This pulley turns the spline nut of a robot's tool shaft. Take the nut's upper end face as zero.

The nut's end is Ø32 for 4 mm and Ø36 below that, with four M4 threads, 9 deep, on a 25 mm circle; the Ø16 shaft runs through it. The drive is a 15 mm wide 3GT belt from an 18-tooth pinion, with a ratio from 3.55 to 3.6. The belt runs from −1.75 to +13.25 and is slipped on from above. A loose steel flange, 1 mm thick with a Ø48.05 bore, has to be carried directly under the teeth.

Bearing screws stand up to −5 below. Above, on the same axis, another pulley turns: its face is at +17, and four screw heads on a 25 mm circle hang from it to +13.

Peak torque is 8 N·m at up to 433 rpm. Make 4,000 a year.

Only 64 teeth give a ratio from 3.55 to 3.6 with an 18-tooth pinion. I turn the pulley from 3GT bar in 6061-T6, which brings the teeth with it. The face is 16.5 mm for a 15 mm belt. At 8 N·m the belt pulls 8 / 0.0306 = 262 N.

A Ø32 recess, turned true to the teeth, centres the pulley on the nut. It is 3.9 mm deep, so the web seats on the nut's end with 0.1 mm left above the Ø36 shoulder. Four screws clamp a 4.5 mm web. Above it a Ø44 pocket, 9.5 mm deep, sinks their heads to 4.5 mm below those of the upper pulley, and still leaves 7 mm of metal under the tooth grooves. An Ø18 bore clears the shaft by 1 mm all round.

Under the teeth a Ø48 step takes the loose flange, and its edge is staked over by 0.4 mm. That needs no screws and ends 1.1 mm above the bearing's screw heads. The upper edge of the teeth has a 0.7 mm chamfer, on which the belt slips into place.

The part in CadQuery (millimetres):

```python
"""Spline nut pulley. z = 0 is the lower end of the teeth, 2.5 below the nut's upper end face."""

import math
import cadquery as cq

CLEAR = {3: 3.4, 4: 4.5, 5: 5.5, 8: 9}
LEAD_IN = 0.5


def polar(radius, angle):
    return cq.Vector(radius * math.cos(math.radians(angle)), radius * math.sin(math.radians(angle)))


BELT_PITCH = 3
PITCH_LINE = 0.38
GROOVE_DEEP, GROOVE_R, TOOTH_EDGE = 1.14, 0.88, 0.25
SECOND_TEETH = (18, 64)
NARROW_FACE = 11
WIDE_FACE = 16.5
FIRST_Z = 6.5
FLANGE_THICK = 1
STAKE_HEAD = 0.4
TOOTH_LEAD = 0.7
SECOND_Z = FIRST_Z + NARROW_FACE + FLANGE_THICK
SPLINE_STEP = 48


def tip_radius(teeth):
    return teeth * BELT_PITCH / math.tau - PITCH_LINE


NUT_END = 32
SPLINE_NUT_Z = (-29, 21)
NUT_PULLEY_WEB, NUT_PULLEY_BORE, NUT_PULLEY_POCKET = 4.5, 18, 44
NUT_PULLEY_SCREWS = [polar(12.5, 45 + k * 90).toTuple() for k in range(4)]


def turned(points):
    """Revolves a half section (radius, height) about the Z axis."""
    return cq.Workplane("XZ").polyline(points).close().revolve(360, (0, 0, 0), (0, 1, 0))


def pulley_bar(teeth):
    """The section of 3GT pulley bar: round grooves, and lands with rounded edges."""
    tip = tip_radius(teeth)
    groove, edge, apart = tip - GROOVE_DEEP + GROOVE_R, tip - TOOTH_EDGE, GROOVE_R + TOOTH_EDGE
    half = math.degrees(math.acos((groove ** 2 + edge ** 2 - apart ** 2) / (2 * groove * edge)))
    pitch = 360 / teeth

    start = polar(tip, pitch / 2 - half)
    section = cq.Workplane("XY").moveTo(start.x, start.y)
    for k in range(teeth):
        angle = (k + 0.5) * pitch
        middle, bottom = polar(groove, angle), polar(tip - GROOVE_DEEP, angle)
        flanks, rounds = [], []
        for side in (angle - half, angle + half):
            corner = polar(edge, side)
            inward = (middle - corner).normalized()
            flanks.append(corner + inward * TOOTH_EDGE)
            rounds.append(corner + (inward + polar(1, side)).normalized() * TOOTH_EDGE)
        section = (
            section.threePointArc(rounds[0], flanks[0])
            .threePointArc(bottom, flanks[1])
            .threePointArc(rounds[1], polar(tip, angle + half))
            .threePointArc(polar(tip, angle + pitch / 2), polar(tip, angle - half + pitch))
        )
    return section.close()


def tooth_lead(teeth, z):
    """The chamfer on which a belt slips onto the upper end of a pulley."""
    tip = tip_radius(teeth)
    return turned([
        (tip - TOOTH_LEAD, z),
        (tip + TOOTH_LEAD, z - 2 * TOOTH_LEAD),
        (tip + TOOTH_LEAD, z),
    ])


SPLINE_RECESS = SPLINE_NUT_Z[1] - SECOND_Z

# The step that carries a flange, with its staked head
step = SPLINE_STEP / 2
mouth_z = -(FLANGE_THICK + STAKE_HEAD)
flange_step = turned([
    (0, 0),
    (step, 0),
    (step, -FLANGE_THICK),
    (step + STAKE_HEAD, -FLANGE_THICK),
    (step + STAKE_HEAD, mouth_z),
    (0, mouth_z),
])

# The recess that centres a pulley on its nut's end
seat = NUT_END / 2
nut_seat = turned([
    (0, mouth_z),
    (seat + LEAD_IN, mouth_z),
    (seat, mouth_z + LEAD_IN),
    (seat, SPLINE_RECESS),
    (NUT_PULLEY_BORE / 2, SPLINE_RECESS),
    (NUT_PULLEY_BORE / 2, WIDE_FACE),
    (0, WIDE_FACE),
])

screws = (
    cq.Workplane("XY", origin=(0, 0, SPLINE_RECESS))
    .pushPoints(NUT_PULLEY_SCREWS)
    .circle(CLEAR[4] / 2)
    .extrude(WIDE_FACE - SPLINE_RECESS)
)

pocket_z = SPLINE_RECESS + NUT_PULLEY_WEB
pocket = (
    cq.Workplane("XY", origin=(0, 0, pocket_z))
    .circle(NUT_PULLEY_POCKET / 2)
    .extrude(WIDE_FACE - pocket_z)
)

result = (
    pulley_bar(SECOND_TEETH[1])
    .extrude(WIDE_FACE)
    .cut(tooth_lead(SECOND_TEETH[1], WIDE_FACE))
    .union(flange_step)
    .cut(nut_seat)
    .cut(screws)
    .cut(pocket)
)
```
